This plate closes the right end of a 22 kg air-driven pump, carries it on the tray and gives a hand-hold. Measure outward from its inner face, and from the pump's axis, 126 mm above the tray. A cylinder rim, 175.8 across and 157 in bore, enters 3 mm onto a 160 x 3 O-ring. Four 10 mm tie rods at 77 up or down and 77 sideways pull 3.75 kN each.

On the axis runs a 19.95 shaft with a 20 x 30 x 7 seal and a 13 mm bush. At 103 above and below run 13.9 rods in 18 mm bushes, with 20 mm cover tubes. Their cross arm, 48 x 226, must stop at 31 mm with 6.9 kN; a cover closes it in from 42. A G3/8 leak plug sits 68 below. Rc3/8 air and a switch, 28.5 out and 41 up, enter from the front. M10 or M12 bolts hold it. Fumes surround it; 600 a year, plus 600 opposite-handed.

Feet, handle, bearing hub and arm box in one piece mean a casting, and 1,200 a year of both hands justifies a metal mould. The casting is symmetric: air bosses and switch pads stand on both sides, and milling opens only the front ones. The opposite hand then needs no second mould. A356 aluminium is cast with 1.5° draft and 3 mm fillets, machined, and PTFE coated against fumes.

The plate is 15 mm thick. A box with 5 mm walls at its rim rises to 42 mm around the arm. The hub ends at 31 mm and is the arm's stop: its ring of about 600 mm² takes 6.9 kN at 12 MPa. Its 30 mm bore holds seal and bush, with a circlip groove behind them.

The tie rods pull on the floors of wells 22 mm wide and 8 mm deep. Foot slots are 13 mm wide, for M10 or M12 bolts, and open outward.

The handle's opening is 100 mm wide and 35 mm high, for gloved fingers. One of 66 x 17.5 mm would be 34 mm narrower and half as high, and they couldn't enter it far enough to lift the pump safely. The bar over this longer span is 8 mm deep, which puts the handle's top 166 mm above the axis and its sides 58 mm either way.

The part in build123d (millimetres):

```python
"""Right end plate. The origin is on the pump's axis at the inner face; z points outward, y up and -x to the front."""

from math import radians, tan
from build123d import *

AXIS_H = 126
RIGHT = 1
EDGE_BREAK = 0.3  # milled on the open cut edges of cylinders and end plates, and drawn only round the plates' inner faces
PIPE_D = 16.66
TAPER_CORE = 14.5
SPIGOT_D = 176
SPIGOT_L = 3
PLATE_T = 15
PLATE_HALF = 98
PLATE_TOP = 96
PLATE_R = 12
DRAFT = 1.5
HANDLE_HALF, HANDLE_TOP, HANDLE_R, HANDLE_BAR, HANDLE_LEAN = 58, 166, 20, 8, 2  # leaves gloved fingers an opening of 100 x 35
FOOT_L, FOOT_W, FOOT_T, SLOT_W, SLOT_AT, HEEL_R = 46, 40, 10, 13, 27, 3  # slots for M10 or M12 bolts
BOX_HALF, BOX_CROWN, BOX_R, BOX_H, BOX_WALL, CAST_FILLET, CAST_EDGE = 33.5, 121, 8, 42, 5, 3, 1.5
AIR_AT, AIR_BOSS_R, AIR_SPOT_D, AIR_SPOT, AIR_THREAD_L, AIR_CORE_L = 15.5, 16, 26, 1.5, 14, 18
AIR_D, AIR_INLET, AIR_DEPTH = 11, 70, 34
PAD_FACE, PAD_W, SENSOR_UP, SENSOR_AT, WINDOW_D, HOLDER_SCREWS = 35.5, 34, 41, 28.5, 19, 24
PAD_FROM = SENSOR_AT - 11
SET_SCREW_UP, SET_SCREW_AT = (73, 13, -73), 34
HUB_D, HUB_H, HUB_BORE, HUB_FLOOR, SHAFT_HOLE, HUB_LEAD = 42, 31, 30, 6, 20.5, 1.5
CLIP_AT, CLIP_D, CLIP_SLOT = 27, 31.4, 1.3  # groove for DIN 472 30 x 1.2
END_RING_D, END_CORD, END_GROOVE_W, END_GROOVE_DEPTH = 160, 3, 4, 2.3
LINK_UP, LINK_SOCKET_D, LINK_SOCKET_DEPTH, LINK_SEAT_D = 103, 20.5, 8, 18  # sockets and bush seats
SLEEVE_GROOVE_D = 22.3
SLEEVE_GROOVE_W = 2
SLEEVE_GROOVE_AT = 1.2
PROBE_DOWN, SPOT_D, SPOT_DEPTH, PROBE_RING_D, PROBE_CORD, PROBE_GLAND = 68, 26, 1, 18, 2, 1.5
POST_DOWN, POST_D, POST_H, POST_TAP_L, POST_CORE_L = 40, 12, 4, 8, 10  # carries the clip of the leak wires
ROD_AT = 77
ROD_D = 10
WELL_D = 22
WELL_DEPTH = 8
UP = (Align.CENTER, Align.CENTER, Align.MIN)
DOWN = (Align.CENTER, Align.CENTER, Align.MAX)
RODS = [(u * ROD_AT, v * ROD_AT) for u in (-1, 1) for v in (1, -1)]
LINKS = [(0, LINK_UP), (0, -LINK_UP)]


def turned(*points):
    """A body of revolution about z, from (diameter, z) corners."""
    with BuildPart() as body:
        with BuildSketch(Plane.XZ):
            Polygon(*[(d / 2, z) for d, z in points], align=None)
        revolve(axis=Axis.Z)
    return body.part


def ring(outside, bore, length, z=0):
    return turned((bore, z), (outside, z), (outside, z + length), (bore, z + length))


def flank(way, at):
    """The plane x = way * at, looking outward; its x is the piece's y."""
    return Plane(origin=(way * at, 0, 0), x_dir=(0, 1, 0), z_dir=(way, 0, 0))


def box_outline(inset=0):
    """The rim of the arm box and of its cover: straight sides, crowned ends."""
    with BuildSketch() as outline:
        Circle(BOX_CROWN - inset)
        Rectangle(2 * (BOX_HALF - inset), 3 * BOX_CROWN, mode=Mode.INTERSECT)
        fillet(outline.vertices(), max(BOX_R - inset, 5))
    return outline.sketch


def plate_outline():
    crown = BOX_CROWN + 2
    with BuildSketch() as outline:
        half = [(PLATE_HALF - FOOT_W - 4, -crown), (PLATE_HALF - FOOT_W, -AXIS_H - 2), (PLATE_HALF, -AXIS_H - 2), (PLATE_HALF, PLATE_TOP),
                (HANDLE_HALF + HANDLE_LEAN, PLATE_TOP), (HANDLE_HALF, HANDLE_TOP)]
        Polygon(*half, *[(-x, y) for x, y in reversed(half)], align=None)
        for corner, radius in zip(half[3:], (PLATE_R, 6, HANDLE_R)):
            fillet([v for v in outline.vertices() if (Vector(abs(v.X), v.Y) - corner).length < 0.01], radius)
        with BuildSketch(mode=Mode.SUBTRACT) as grip:
            RectangleRounded(2 * (HANDLE_HALF - HANDLE_BAR), 2 * (HANDLE_TOP - HANDLE_BAR), HANDLE_R - HANDLE_BAR)
            Circle(crown, mode=Mode.SUBTRACT)
            split(bisect_by=Plane.ZX)
            fillet([v for v in grip.vertices() if v.Y < crown], CAST_FILLET)  # both lower corners
    return outline.sketch


def end_casting(stock=0):
    """One symmetric casting serves both ends. Soles, pads and hub carry machining stock, and `stock` is that of the inner face."""
    slope = tan(radians(DRAFT))
    with BuildPart() as casting:
        with Locations((0, 0, PLATE_T)):
            Box(3 * PLATE_HALF, 3 * HANDLE_TOP, PLATE_T + stock, align=DOWN)
        with BuildSketch(Plane.XY.offset(BOX_H)):
            add(box_outline())
        extrude(amount=PLATE_T - BOX_H, taper=-DRAFT)
        with BuildSketch(Plane.XY.offset(BOX_H)):
            add(box_outline(BOX_WALL))
        extrude(amount=PLATE_T - BOX_H, taper=DRAFT, mode=Mode.SUBTRACT)
        add(turned((0, PLATE_T), (HUB_D + 1, PLATE_T), (HUB_D, HUB_H + 1.5), (0, HUB_H + 1.5)))
        add(Pos(0, -POST_DOWN, PLATE_T) * turned((0, 0), (POST_D + 0.4, 0), (POST_D, POST_H), (0, POST_H)))
        add(turned((0, HUB_FLOOR + 2), (HUB_BORE - 9, HUB_FLOOR + 2), (HUB_BORE - 5, HUB_FLOOR + 4), (HUB_BORE - 3, HUB_H + 2), (0, HUB_H + 2)), mode=Mode.SUBTRACT)
        fillet(casting.edges().filter_by_position(Axis.Z, PLATE_T - 0.01, PLATE_T + 0.01).filter_by(lambda e: e.length < 2 * BOX_CROWN), CAST_FILLET)
        for way in (1, -1):
            with BuildSketch(Plane.YZ.offset(way * (BOX_HALF - 1))) as boss:  # air boss
                with Locations((0, AIR_AT)):
                    Circle(AIR_BOSS_R)
                Rectangle(4 * AIR_BOSS_R, 2 * PLATE_T)
                fillet([v for v in boss.vertices() if abs(v.X) < AIR_BOSS_R and abs(v.Y - PLATE_T) < 0.01], 6)
                split(bisect_by=Plane.ZX.offset(1))
            extrude(amount=way * PLATE_HALF)
            with BuildSketch(Plane.XY.offset(PLATE_T)):  # pad for the sensor holder
                with Locations((way * (BOX_HALF + 0.5), SENSOR_UP)):
                    Rectangle(7, PAD_W + 1)
            extrude(amount=BOX_H - PLATE_T, taper=DRAFT)
            with BuildPart() as foot:
                with BuildSketch(Plane.YZ.offset(way * (PLATE_HALF - FOOT_W - 1))) as profile:
                    top = FOOT_T - AXIS_H
                    Polygon((-AXIS_H - 3, 1), (top + 6, 1), (top + 6, PLATE_T), (top + (FOOT_L - PLATE_T) * slope, PLATE_T), (top, FOOT_L), (-AXIS_H - 3, FOOT_L), align=None)
                    fillet(profile.vertices().sort_by_distance((top, PLATE_T))[0], CAST_FILLET)
                extrude(amount=way * (FOOT_W + 2))
                draft(foot.faces().sort_by(Axis.X)[0 if way > 0 else -1], Plane.XY, DRAFT)
        with BuildSketch(Plane.XY.offset(-stock)):
            add(plate_outline())
        extrude(amount=FOOT_L + stock, taper=DRAFT, mode=Mode.INTERSECT)
        fillet(casting.edges().filter_by_position(Axis.Z, PLATE_T - 0.01, PLATE_T + 0.01).sort_by(Axis.Y)[-1], CAST_EDGE)  # runs on all round, down to the feet
    return casting.part


side = RIGHT

front = -side
with BuildPart() as plate:
    add(end_casting())
    with BuildPart(mode=Mode.INTERSECT) as blank:  # its straight walls take the chamfer, and it trims only the inner face's edges
        with BuildSketch():
            add(plate_outline())
        extrude(amount=FOOT_L + 1)
        chamfer(blank.faces().sort_by(Axis.Z)[0].edges(), EDGE_BREAK)
    with BuildPart(mode=Mode.SUBTRACT):
        with Locations((0, -AXIS_H, 0)):  # soles
            Box(3 * PLATE_HALF, 10, 3 * FOOT_L, align=(Align.CENTER, Align.MAX, Align.CENTER))
        with BuildSketch(Plane.YZ):  # heels
            with Locations((HEEL_R - AXIS_H, HEEL_R)):
                Rectangle(HEEL_R, HEEL_R, align=Align.MAX)
                Circle(HEEL_R, mode=Mode.SUBTRACT)
        extrude(amount=PLATE_HALF + 1, both=True)
        with BuildSketch(Plane.XZ.offset(AXIS_H)):
            with Locations((0, SLOT_AT + FOOT_L / 2)), GridLocations(2 * PLATE_HALF - FOOT_W, 0, 2, 1):
                SlotCenterToCenter(FOOT_L, SLOT_W, rotation=90)
        extrude(amount=-2 * FOOT_T)
        add(turned((0, 0), (SPIGOT_D, 0), (SPIGOT_D, SPIGOT_L), (SHAFT_HOLE, SPIGOT_L), (SHAFT_HOLE, HUB_FLOOR), (HUB_BORE, HUB_FLOOR),
                   (HUB_BORE, HUB_H - HUB_LEAD), (HUB_BORE + 2 * HUB_LEAD * tan(radians(30)), HUB_H), (HUB_D + 2, HUB_H), (HUB_D + 2, BOX_H), (0, BOX_H)))
        add(ring(CLIP_D, 0, CLIP_SLOT, CLIP_AT))
        add(ring(END_RING_D + END_CORD + END_GROOVE_W, END_RING_D + END_CORD - END_GROOVE_W, END_GROOVE_DEPTH, SPIGOT_L))
        with Locations(*LINKS):
            Cylinder(LINK_SOCKET_D / 2, LINK_SOCKET_DEPTH, align=UP)
            Cylinder(LINK_SEAT_D / 2, PLATE_T + 1, align=UP)
        with Locations((0, 0, SLEEVE_GROOVE_AT)), Locations(*LINKS):
            Cylinder(SLEEVE_GROOVE_D / 2, SLEEVE_GROOVE_W, align=UP)
        with Locations(*RODS):
            Cylinder((ROD_D + 1) / 2, PLATE_T, align=UP)
        with Locations((0, -PROBE_DOWN)):
            Cylinder(PIPE_D / 2, PLATE_T, align=UP)
        with Locations((0, 0, PLATE_T - WELL_DEPTH)), Locations(*RODS):
            Cylinder(WELL_D / 2, PLATE_T, align=UP)
        with Locations((0, -PROBE_DOWN, PLATE_T - SPOT_DEPTH)):
            Cylinder(SPOT_D / 2, 2, align=UP)
            Cylinder(PROBE_RING_D / 2 + PROBE_CORD, PROBE_GLAND, align=DOWN)
        with Locations((0, -POST_DOWN, PLATE_T + POST_H)):  # M4
            Cylinder(2, POST_TAP_L, align=DOWN)
            Cylinder(1.65, POST_CORE_L, align=DOWN)
    with BuildPart(mode=Mode.SUBTRACT):
        with Locations(Pos(0, 0, AIR_AT) * flank(front, PLATE_HALF).location):  # air port
            for d, depth in ((AIR_SPOT_D, AIR_SPOT), (PIPE_D, AIR_THREAD_L), (TAPER_CORE, AIR_CORE_L), (AIR_D, AIR_DEPTH)):
                Cylinder(d / 2, depth, align=DOWN)
            with Locations((0, 0, -AIR_DEPTH)):
                Cone(0, AIR_D / 2, 2, align=DOWN)
        with Locations((front * AIR_INLET, 0)):
            Cylinder((AIR_D - 1) / 2, AIR_AT, align=UP)
        with Locations((front * (PAD_FACE + 2), SENSOR_UP, PAD_FROM)):
            Box(4, PAD_W + 2, BOX_H, align=UP)
        with Locations(Pos(0, SENSOR_UP, SENSOR_AT) * flank(front, PAD_FACE).location):  # sensor window
            Cylinder(WINDOW_D / 2, 2 * BOX_WALL, align=DOWN)
            with GridLocations(HOLDER_SCREWS, 0, 2, 1):
                Cylinder(1.5, 2 * BOX_WALL, align=DOWN)
        with Locations(*[(0, up, SET_SCREW_AT) for up in SET_SCREW_UP]):
            Cylinder(3, 2 * PAD_FACE, rotation=(0, 90, 0))

result = plate.part
```
